Four rollers guide the moving stage of a lift mast, each held by a stub on the back of a steel rail. The rail's web is only 7.7 mm thick and can't take the roller's tilting moment alone. We want a part that passes it on: 1,200 a year.

The rail's back is flat and 103 mm wide. Behind its two edges lie flanges, each 16 mm thick. Take the roller's axis as datum: at the lower rollers the rail ends 18 mm below it. With the stage lowered, a floor plate lies 3 mm under that end. Only a window in it, 64 mm wide and centred on the roller, leaves room further down. The stub is 34.9 mm in diameter, with a 48 mm collar that rests on your part, and is welded on in a jig.

The roller pushes with 12.2 kN toward either edge of the rail, 22 mm out from the collar's seat. That seat may stand up to 10 mm off the rail. One shape should serve all four places.

At the collar's seat the moment is 12.2 kN × 22 mm = 268 N·m. The plate's own thickness lengthens the lever to 29.9 mm, so at the rail's back it is 365 N·m, and it bends the web across its width. A plate 90 mm wide reaches 9.6 mm over each flange, so the stiff edges of the rail carry it. It stays 6.6 mm inside the rail's edges, which leaves a ledge for the weld.

It is laser-cut from 7.94 mm S355, roughly as thick as the web, and has a 35 mm hole for the stub. From the rail's end it runs 90 mm up, for a long weld.

At the lower rollers the hole comes within 0.5 mm of the rail's end. A rounded lug therefore hangs 10 mm below, and keeps 10.5 mm of metal under the stub. It narrows downward, and enters the floor plate's window with 7 mm to spare on each side. At the upper rollers the lug lies on the rail and does no harm. The outline is symmetrical, so the same plate fits left and right.

The model, in build123d:

```python
"""Roller pad, drawn lying down: y points up the rail, z away from its back, and the roller's axis is at x = y = 0."""

import math
from functools import cache
from build123d import *

T8 = 7.94
Z = Vector(0, 0, 1)
MAST_STUB_D = 35
ROLLER_BASE = 390  # from the lower roller's axis to the upper one's; it gives 12.2 kN a roller at the rated load
INNER_Z, MAST_ROLLER_Z = (98, 1328), (116, 116 + ROLLER_BASE)  # heights with the stage lowered: the rail's ends, and the lower and upper rollers' axes
ROLLER_LUG_R, ROLLER_PAD = 28, (90, 90)


def spot(at, way=Z, x=None):
    """A place whose z points along way."""
    return Location(Plane(origin=at, z_dir=way, x_dir=x))


def both_sides(half):
    """An outline from its half on the positive side of the first coordinate."""
    return [*half, *[(-p[0], *p[1:]) for p in reversed(half) if p[0]]]


def path(points, closed=False):
    """Lines through (u, v) or (u, v, corner radius)."""
    at = [Vector(*p[:2]) for p in points]
    ends, edges = [], []
    for k, p in enumerate(points):
        if len(p) < 3 or not p[2]:
            ends.append((at[k], at[k]))
            continue
        a, b = (at[k - 1] - at[k]).normalized(), (at[(k + 1) % len(at)] - at[k]).normalized()
        half = math.acos(a.dot(b)) / 2
        ends.append((at[k] + a * (p[2] / math.tan(half)), at[k] + b * (p[2] / math.tan(half))))
        edges.append(Edge.make_three_point_arc(ends[k][0], at[k] + (a + b).normalized() * (p[2] / math.sin(half) - p[2]), ends[k][1]))
    edges += [Edge.make_line(a[1], b[0]) for a, b in zip(ends, ends[1:] + ends[:closed]) if (a[1] - b[0]).length > 1e-6]
    return Wire.combine(edges)[0]


def outline(points, plane=Plane.XY):
    """A sketch face on the plane, facing along its normal."""
    face = Face(path(points, closed=True))
    return plane * (face if face.normal_at().Z > 0 else -face)


def bore(d, points, way, depth):
    with Locations(*[spot(p, way) for p in points]):
        Cylinder(d / 2, depth, align=(Align.CENTER, Align.CENTER, Align.MIN), mode=Mode.SUBTRACT)


def holes(d, points, t):
    """Through a plate that lies on z = 0."""
    bore(d, [(*p, 0) for p in points], Z, t)


@cache
def make_roller_pad():
    """Carries a roller's moment past the rail's web to its flanges."""
    (w, h), low = ROLLER_PAD, INNER_Z[0] - MAST_ROLLER_Z[0]
    with BuildPart() as part:
        extrude(outline(both_sides([(ROLLER_LUG_R - 10, -ROLLER_LUG_R, 8), (ROLLER_LUG_R, low, 8), (w / 2, low, 6), (w / 2, low + h, 10)])), T8)
        holes(MAST_STUB_D, [(0, 0)], T8)
    return part.part


result = make_roller_pad()
```
